- **Job:** clear guard over a vacuum chamber's quartz viewing pane. It stops knocks and ultraviolet light; it does not seal.
- **Datum:** centre of the port, on its flat aluminium face; Z points outward.
- **Threads:** four No. 10-32 at X ±37.5, Y ±98.45 mm, each within 0.10 mm.
- **Screws:** low head, shank 4.83 mm, on washers 9.0 mm across with a 4.95 mm bore; head and washer about 4 mm high.
- **To clear:** pane and clamp frame, 69 x 175 mm, corners R8, up to Z 3 mm.
- **Room:** 130 x 240 mm, up to Z 12 mm, screws included.
- **View:** middle 55 x 150 mm.
- **Loads:** 0.1013 N/mm² inward if the pane breaks, factor 2.5 on yield; 0.01 N/mm² outward on venting.
- **Surroundings:** clean-room air, 15 to 60 °C, wall equally warm; wiped with detergent and water.
- **Number:** 200 a year.

Knocks rule out glass, and 200 a year rules out a mould, so the plate is routed from 3/8 in polycarbonate sheet, 114.3 x 215.9 mm.

A recess of 71 x 177.8 x 4 mm clears the pane and frame by 1 mm at the sides and above. Its R8 corners suit a stout cutter, and R0.762 blends floor into wall. The floor is polished for the view.

The web left is 5.5 mm thick. As a strip across 71 mm it sees 0.75 x 0.1013 x 71² / 5.5² = 12.7 MPa under one atmosphere, against about 50 MPa yield when warm.

Heads on the outer face would stand above 12 mm, so counterbores 4.4 mm deep sink them. A 40 K rise, from 20 to 60 °C, moves each seat 0.19 mm against the wall. Holes of 5.6 mm and counterbores of 9.8 mm let shank and washer float by that and by the position errors.

A 2.3 mm chamfer bevels the outer rim.

CAD program (build123d, mm):

```python
"""Window plate."""

from build123d import *

WIDTH = 114.3
LENGTH = 215.9
THICK = 9.525
CHAMFER = 2.3
HOLE_D = 5.6
CBORE_D = 9.8  # the washers stay clear of the wall as the plate warms
CBORE_DEPTH = 4.4
HOLE_PITCH_X = 75
HOLE_TO_END = 9.5
HOLE_PITCH_Y = LENGTH - 2 * HOLE_TO_END
RECESS_W = 71
RECESS_L = 177.8
RECESS_DEPTH = 4
RECESS_R = 8
FLOOR_R = 0.762  # blend of the floor into the wall, 0.03 in
SCREWS = GridLocations(HOLE_PITCH_X, HOLE_PITCH_Y, 2, 2).locations

with BuildPart() as plate:
    with BuildSketch():
        Rectangle(WIDTH, LENGTH)
    extrude(amount=THICK)
    chamfer(plate.edges().group_by(Axis.Z)[-1], CHAMFER)
    with BuildSketch():
        RectangleRounded(RECESS_W, RECESS_L, RECESS_R)
    extrude(amount=RECESS_DEPTH, mode=Mode.SUBTRACT)
    fillet(plate.edges(Select.LAST).group_by(Axis.Z)[-1], FLOOR_R)
    with Locations(Plane.XY.offset(THICK)), Locations(*SCREWS):
        CounterBoreHole(HOLE_D / 2, CBORE_D / 2, CBORE_DEPTH)

result = plate.part
```
